- Carries one bearing block of a track's front wheel set, and lets it move fore and aft under a beam to keep the track taut.
- Datum: centre of the block's foot, on the face toward the beam.
- The foot is 127 x 38 mm, with M10 bolts at ±47.5 mm.
- The beam's underside lies 6 mm above; a plastic liner takes 2 mm of that.
- Each bolt clamps a bush, 15 mm across, onto the upper face.
- A lug 20 mm long, which takes a spring's push, must hang directly behind the foot.
- The wheel set's stops swing to within 95 mm of the centre at both ends.
- Loads: 2.5 kN fore and aft through the lug; 0.7 kN upward from the wheels on level ground.
- Grit and water. 1,200 a year.

Between foot and liner there are 4 mm, so the slide is a laser-cut plate of 4 mm S235. It needn't be stiff by itself, because the bolts clamp it flat against the cast foot.

The plate is as wide as the foot, 38 mm, which spreads the wheels' load over the liner. It runs 66 mm forward of the centre and 83.5 mm back. The longer tail covers the foot's 63.5 mm half length plus the 20 mm lug, which is welded under it. The lug then pushes on the end of the foot, so the 2.5 kN doesn't have to bend a thin plate.

The two holes are 11 mm, for M10. They leave the 15 mm bushes a ring of steel nearly 2 mm wide to bear on. Both ends stay clear of the swinging stops, by 11 mm at the tail.

CAD program (FreeCAD, mm):

```python
"""Tension slide."""

import FreeCAD as App
import Part
from FreeCAD import Vector

PAD_T, PAD_W, PAD_HALF = 6, 38, 66
SLIDE_LUG = 20
LINER_T = 2
SLIDE_T = PAD_T - LINER_T
PILLOW_L = 127
PILLOW_E = 95
SLIDE_TAIL = PILLOW_L / 2 + SLIDE_LUG  # the lug bears on the pillow block's foot
CLEAR = {4: 4.5, 6: 6.6, 8: 9, 10: 11}
tail = SLIDE_TAIL
thick = SLIDE_T
hole = CLEAR[10]

plate = Part.makeBox(PAD_HALF + tail, PAD_W, thick, Vector(-tail, -PAD_W / 2, 0))
corners = [e for e in plate.Edges if abs(e.CenterOfMass.z - thick / 2) < 1e-6]
plate = plate.makeFillet(3, corners)
for x in (-PILLOW_E / 2, PILLOW_E / 2):
    plate = plate.cut(Part.makeCylinder(hole / 2, thick + 2, Vector(x, 0, -1)))

result = plate
Part.show(result)
```
